Left cover of a benchtop pipetting machine, 250 mm wide. It keeps hands and spills away from drives and mains wiring, and carries the button that frees the lift's brake. Datum: bench z = 0, y = 0 under the head, cover's outer face x = -125.
- Base plate: underside z = 17, edge x = -121, M4 threads from below at x = -113.5, y = -20, 85 and 185.
- Rear panel: front face y = 256, M4 screws from behind at x = -111, z = 60, 270 and 480.
- A trim takes the front edge in a groove 3 mm deep, made for 2 mm sheet. Its mouth runs at z = 54, turns up (radius 26) to y = 99, leans forward from z = 319 (radius 65) to y = -16 at z = 419 (radius 25), then rises. The cover slides in from behind.
- The front cover ends at y = -63.4, the top cover at z = 506.4.
- An aluminium angle, 15 x 15 x 2 mm and 258 mm long, is glued inside the top edge and stands 4 mm above it. It stiffens the edge and closes the seam under the top cover from behind.
- Button: 19 mm panel switch at y = 60, z = 450, pressed with 4 N.
- It needs an earth connection. Wiped with 70% ethanol; 150 a year.

Laser cutting gives the long curved front edge without a tool, so the cover is 2 mm aluminium 5052, bent and painted. The sheet fits the trim's groove. It enters by 2.6 mm of the 3 mm, and 0.4 mm is left for tolerances.

Two flanges hold it. The lower one, 18 mm wide, lies under the base plate and takes three M4 screws from below. The rear one is 24 mm wide, with three 5.4 mm holes for clinch nuts, because 2 mm of sheet is too thin for a good M4 thread. Both bends have a 2 mm inner radius, which clears the base plate's edge. The corner where they would meet is cut away, so each folds freely.

No screw shows on the outer face. Its only hole is 19.3 mm, for the brake button.

A 4.05 mm hole in the rear flange, at z = 165, takes an earth stud. The paint is masked there, so the stud touches bare metal.

The model, in CadQuery:

```python
"""Left side."""

from math import atan2, tan
import cadquery as cq

HALF_W = 125
BACK_Y = 256
BOTTOM_Z = 15
SHEET = 2
BEND_R = 2
BASE_SEAM_Z, TOP_SEAM_Z, SIDE_FRONT_Y = 54, 506, -63
COLUMN_Y, BROW_Y = 99, -16  # mouth of the trim's groove, below and above the slope
KNEE_Z, BROW_Z = 319, 419  # ends of the slope
HEEL_R, KNEE_R, BROW_R = 26, 65, 25
GROOVE, PLAY = 3, 0.4  # the trim's groove takes the edges of the covers
SIDE_FLANGE = 18
REAR_FLANGE = 24
RELEASE_Y, RELEASE_Z = 60, 450  # the button that frees the lift's brake, on the left side
CLEARANCE = 4.5

SIDE_SCREWS = [(-HALF_W + 11.5, y) for y in (-20, 85, 185)]
SIDE_NUTS = [(-HALF_W + 14, z) for z in (60, 270, 480)]
COVER_STUDS = [(-HALF_W + 14, 165)]

SLOPE_SHIFT = tan(atan2(COLUMN_Y - BROW_Y, BROW_Z - KNEE_Z) / 2)


def slope(ahead):
    """Knee and brow of the column's front line (y, z, radius), so far ahead of the groove's mouth."""
    drop = ahead * SLOPE_SHIFT
    return [(COLUMN_Y - ahead, KNEE_Z - drop, KNEE_R - ahead), (BROW_Y - ahead, BROW_Z - drop, BROW_R + ahead)]


def flange(workplane, length, depth):
    """A square bend with its flange: the outer corner is the origin, the flange runs along x, the panel along y."""
    outer = BEND_R + SHEET
    return (
        workplane.moveTo(length, 0)
        .lineTo(length, SHEET)
        .lineTo(outer, SHEET)
        .tangentArcPoint((SHEET, outer), relative=False)
        .lineTo(SHEET, outer + 2)
        .lineTo(0, outer + 2)
        .lineTo(0, outer)
        .tangentArcPoint((outer, 0), relative=False)
        .close()
        .extrude(depth)
    )


NOTCH = BEND_R + SHEET + 1


def side_front():
    """Front edge of a side panel from the base up, in the trim's groove."""
    reach = GROOVE - PLAY
    return [
        (SIDE_FRONT_Y, BASE_SEAM_Z + reach),
        (COLUMN_Y - reach, BASE_SEAM_Z + reach, HEEL_R - reach),
        *slope(reach),
        (BROW_Y - reach, TOP_SEAM_Z),
    ]


y, z = BACK_Y - NOTCH, BOTTOM_Z + NOTCH
front = side_front()

panel = (
    cq.Workplane("YZ", origin=(-HALF_W, 0, 0))
    .polyline([(SIDE_FRONT_Y, z), *(c[:2] for c in front), (y, TOP_SEAM_Z), (y, z)])
    .close()
    .extrude(SHEET)
)
for corner_y, corner_z, r in (c for c in front if len(c) == 3):
    corner = (-HALF_W + SHEET / 2, corner_y, corner_z)
    panel = panel.edges(cq.selectors.NearestToPointSelector(corner)).fillet(r)

bottom_flange = flange(
    cq.Workplane("XZ", origin=(-HALF_W, y - 1, BOTTOM_Z)),
    SIDE_FLANGE,
    y - 1 - SIDE_FRONT_Y,
)
rear_flange = flange(
    cq.Workplane(cq.Plane(origin=(-HALF_W, BACK_Y, TOP_SEAM_Z), xDir=(1, 0, 0), normal=(0, 0, -1))),
    REAR_FLANGE,
    TOP_SEAM_Z - z - 1,
)

screw_holes = (
    cq.Workplane("XY", origin=(0, 0, BOTTOM_Z))
    .pushPoints(SIDE_SCREWS)
    .circle(CLEARANCE / 2)
    .extrude(SHEET)
)
stud_holes = (
    cq.Workplane("XZ", origin=(0, BACK_Y, 0))
    .pushPoints(COVER_STUDS)
    .circle(4.05 / 2)
    .extrude(SHEET)
)
nut_holes = (
    cq.Workplane("XZ", origin=(0, BACK_Y, 0))
    .pushPoints(SIDE_NUTS)
    .circle(5.4 / 2)
    .extrude(SHEET)
)
release_hole = (
    cq.Workplane("YZ", origin=(-HALF_W, RELEASE_Y, RELEASE_Z))
    .circle(19.3 / 2)
    .extrude(SHEET)
)

result = (
    panel.union(bottom_flange)
    .union(rear_flange)
    .cut(screw_holes)
    .cut(stud_holes)
    .cut(nut_holes)
    .cut(release_hole)
)
```
